The switch console on our trolley is an open-backed plastic housing, screwed to a flat steel plate. Rain must not creep in between them; seal that joint.

All sizes are from the console's centre. Its flange is 142 x 76 mm with 10 mm corner radii. The opening inside it is 104 x 64 mm with 7 mm radii. Four M4 screws pass at x = ±63, y = ±22, each through a metal spacer 8 mm in diameter and 2 mm long, which sets the gap between flange and plate.

The flange is only 3 mm thick and must not be bent by the seal. It stands in sun and frost, and is opened now and then for repair. 300 a year.

A thin plastic flange calls for a soft seal, so I use closed-cell EPDM foam. It stands weather and needs little force.

The sheet is 3 mm thick. The spacers stop it at 2 mm, so it is squeezed by a third: enough to follow an uneven flange, and little enough not to bow it between screws.

It is one closed frame with no joints that could leak. Along the top and bottom the flange leaves a band of only 6 mm, and the gasket uses all of it, ending flush with flange and opening. At the ends the band is 19 mm. The screws pass there, with 7 mm of foam between their holes and the opening.

The holes are 8 mm, the spacers' own size, so the foam holds the spacers in place while the console is offered up. Laser cutting from sheet needs no die.

CAD program (build123d, mm):

```python
"""Console gasket."""

from build123d import *

SIDES = (1, -1)
GASKET_T = 3
SPACER_D = 8
CONSOLE = (110, 70, 46)
CONSOLE_WALL = 3
CONSOLE_HOLES = (63, 22)
CONSOLE_FLANGE = (142, 76)
CONSOLE_SCREWS = [(s * CONSOLE_HOLES[0], k * CONSOLE_HOLES[1]) for s in SIDES for k in SIDES]
size = CONSOLE_FLANGE
radius = 10
t = GASKET_T
holes = CONSOLE_SCREWS
d = SPACER_D
window = (CONSOLE[0] - 2 * CONSOLE_WALL, CONSOLE[1] - 2 * CONSOLE_WALL, 10 - CONSOLE_WALL)

with BuildPart() as part:
    with BuildSketch():
        RectangleRounded(*size, radius)
        if window:
            RectangleRounded(*window, mode=Mode.SUBTRACT)
        with Locations(*holes):
            Circle(d / 2, mode=Mode.SUBTRACT)
    extrude(amount=t)

result = part.part
```
